This cover protects a small circuit board on a picking tool that plunges into wet plants and out again about once a second.

Datum: the board's centre, on the aluminium plate that carries it.
- The board is 74 x 46 mm; its top is 7.6 mm above the plate. Plugs and coiled leads need 25 mm more.
- Connectors in the top: three M8 panel sockets, at x, y = (0, -14), (-28, 0) and (18, 12).
- In the end toward +x: one M12 panel socket, 26 mm above the plate.
- The plate is 76 mm wide across y, and the cover is fixed to it.
- At the top of the stroke an arm comes within 108 mm of the plate; plugs and leads above the cover need 50 mm of that.
- The tool must stay light.
- 20 a year.

At 20 a year a mould can't be paid back, and a bent metal box would have open corners. I have it sintered in PA12, which is tough, light and free of seams.

It is a cup, 80 x 52 x 42 mm outside with 2 mm walls, open toward the plate. Inside, 76 x 48 mm leaves 1 mm round the board, and 32 mm of height remains above it for plugs and coiled leads. With 50 mm of plugs on top it reaches 92 mm, clear of the arm.

The sockets need only plain holes, since nuts clamp them to the wall: three of 8.5 mm in the top and one of 12.5 mm in the end.

Two ears, 12 mm wide and 2.5 mm thick, take M3 screws 63 mm apart. They span 72 mm, within the plate. They stand on the long sides, so the end with the large socket stays free. The upper edges are rounded to 1.5 mm.

CAD program (build123d, mm):

```python
"""Tool box."""

from build123d import *

CLEAR = {3: 3.4, 4: 4.5, 5: 5.5, 6: 6.6, 8: 9, 10: 11, 12: 13.5}
LAMP_WALL = 2
BOX_L = 80
BOX_W = 52
BOX_H = 42
BOX_EARS = (-31.5, 31.5)
BOX_SOCKETS = {"pincher": (0, -14), "inner lamp": (-28, 0), "outer lamp": (18, 12)}  # in the top of the box
TRUNK_Z = 26
X = Vector(1, 0, 0)
Z = Vector(0, 0, 1)
ON_BASE = (Align.CENTER, Align.CENTER, Align.MIN)


def outline(points, r=0, plane=Plane.XY):
    """A polygon, its corners rounded."""
    with BuildSketch(plane) as sketch:
        with BuildLine():
            Polyline(*points, close=True)
        make_face()
        if r:
            fillet(sketch.vertices(), r)
    return sketch.sketch


def boss(d, length, way, points, mode=Mode.ADD):
    with Locations(*[Plane(Vector(p), z_dir=way) for p in points]):
        Cylinder(d / 2, length, align=ON_BASE, mode=mode)


def drill(d, depth, way, points):
    boss(d, depth, way, points, Mode.SUBTRACT)


def block(x, y, z, mode=Mode.ADD):
    """A box between two x, two y and two z."""
    with Locations((sum(x) / 2, sum(y) / 2, sum(z) / 2)):
        Box(abs(x[1] - x[0]), abs(y[1] - y[0]), abs(z[1] - z[0]), mode=mode)


def span(size, middle=0):
    return middle - size / 2, middle + size / 2


def cup(length, width, height, r, ears):
    """Open toward z = 0, with an ear on each long side."""
    extrude(outline([(x / 2, y / 2) for x, y in ((-length, -width), (length, -width), (length, width), (-length, width))], r), height, dir=Z)
    block(span(12), span(2 * ears[1] + 9), (0, 2.5))
    length, width = length - 2 * LAMP_WALL, width - 2 * LAMP_WALL
    extrude(outline([(x / 2, y / 2) for x, y in ((-length, -width), (length, -width), (length, width), (-length, width))], r - LAMP_WALL), height - LAMP_WALL, dir=Z, mode=Mode.SUBTRACT)
    drill(CLEAR[3], 2.5, Z, [(0, v, 0) for v in ears])


with BuildPart() as box:
    cup(BOX_L, BOX_W, BOX_H, 4, BOX_EARS)
    fillet(box.faces().sort_by(Axis.Z)[-1].edges(), 1.5)
    drill(8.5, LAMP_WALL, -Z, [(u, v, BOX_H) for u, v in BOX_SOCKETS.values()])
    drill(12.5, LAMP_WALL, -X, [(BOX_L / 2, 0, TRUNK_Z)])

result = box.part
```
